The plinth of a bookcase needs a member at each end, joining its front and rear rails. Heights are from the rails' underside, widths from the case's middle.

The front and rear rails are 45 mm high, with inner faces 240 apart, and end at 580. Each has two 8 mm holes at either end of its inner face, 18 deep, at height 36 and widths 547.5 and 567.5. The case's bottom board lies on top of the plinth, out to 570. From there outwards stands the side panel, which needs support too. Nothing may project past the rails' ends.

Half the loaded case, about 1000 N, comes down at each end. The floor is wet-mopped, 5 mm below. The plinth is glued under the case and lacquered. We need 600 a year.

To support the side panel as well as the bottom board, the rail has to straddle the joint between them. At 45 mm wide and centred on the holes, it ends flush with the long rails at 580 and puts 10 mm under the side.

It is planed beech, 45 x 45 and 240 long. If it carried the whole 1000 N between its ends, it would see 1000 x 240/8 / (45³/6) = 2.0 MPa, which is little for beech.

Each end has two 8 mm holes, 24 deep, opposite those in the long rails. A 40 mm dowel fits the 42 mm total with room for glue. Two dowels side by side keep the rail from twisting, and the corner does not hang on end-grain glue alone. The holes leave 5 mm of wood above them.

The rail is cut to length and its ends are bored in a jig; nothing else is shaped.

The model, in FreeCAD:

```python
"""Short rail, drawn from its underside and its own middle, which lies 557.5 from the case's middle."""

import FreeCAD as App
import Part
from FreeCAD import Vector

DEPTH = 350
DOWEL_D, DOWEL_EDGE = 8, 24
PLINTH_H = 45
FRONT_INSET = 10
RAIL = 45  # width of the long and short rails; the short ones reach under the side panels
RAIL_DOWEL_PITCH, RAIL_DOWEL_Z = 20, 36  # side by side, opposite the long rails' holes
PLINTH_D = DEPTH - 2 * FRONT_INSET
SHORT_RAIL_L = PLINTH_D - 2 * RAIL
RAIL_DOWEL_X = (-RAIL_DOWEL_PITCH / 2, RAIL_DOWEL_PITCH / 2)

rail = Part.makeBox(RAIL, SHORT_RAIL_L, PLINTH_H, Vector(-RAIL / 2, -SHORT_RAIL_L / 2, 0))
holes = []
for end in (-1, 1):
    for x in RAIL_DOWEL_X:
        start = Vector(x, end * SHORT_RAIL_L / 2, RAIL_DOWEL_Z)
        holes.append(Part.makeCylinder(DOWEL_D / 2, DOWEL_EDGE, start, Vector(0, -end, 0)))

result = rail.cut(holes)
Part.show(result)
```
